Two large angular contact bearings in a robot joint are preloaded when an end plate is screwed down. This part sits between the plate's lip and the rear inner ring and sets how hard they are squeezed.

- The hub it surrounds is 160.04 mm in diameter.
- The ring's back face is flat from 162 to 178 mm diameter, and the lip's from the hub to 177.
- The gap between them is gauged on every unit and comes out between 0.94 and 1.79 mm.
- The part must be 0.06 mm thicker than its gap, which gives 14 kN of preload.
- It turns with both neighbours, in grease, and doesn't slide.
- One per unit, 10,000 a year.

Only the thickness matters here, and it differs from unit to unit, so the part is a plain flat ring that can be ground quickly on both faces. It is blanked from C45 strip; the grinding also removes the burr and brings each ring to its gauged gap plus 0.06, between 1 and 1.85 mm. The drawn size is 1.2.

A bore of 161 drops over the hub with about 0.5 mm to spare all round, since the ring has no centring to do. The outside is 176, just inside the flat of the lip, so the load stays off the lip's chamfer. About 3,700 mm² is in contact, and 14 kN presses on it with only 3.8 MPa. The steel can stay unhardened.

CAD program (CadQuery, mm):

```python
"""Preload spacer."""

import cadquery as cq

SPACER_BORE, SPACER_D, SPACER_T = 161, 176, 1.2
bore = SPACER_BORE
d = SPACER_D
thickness = SPACER_T

ring = cq.Workplane("XY").circle(d / 2).circle(bore / 2).extrude(thickness)

result = ring
```
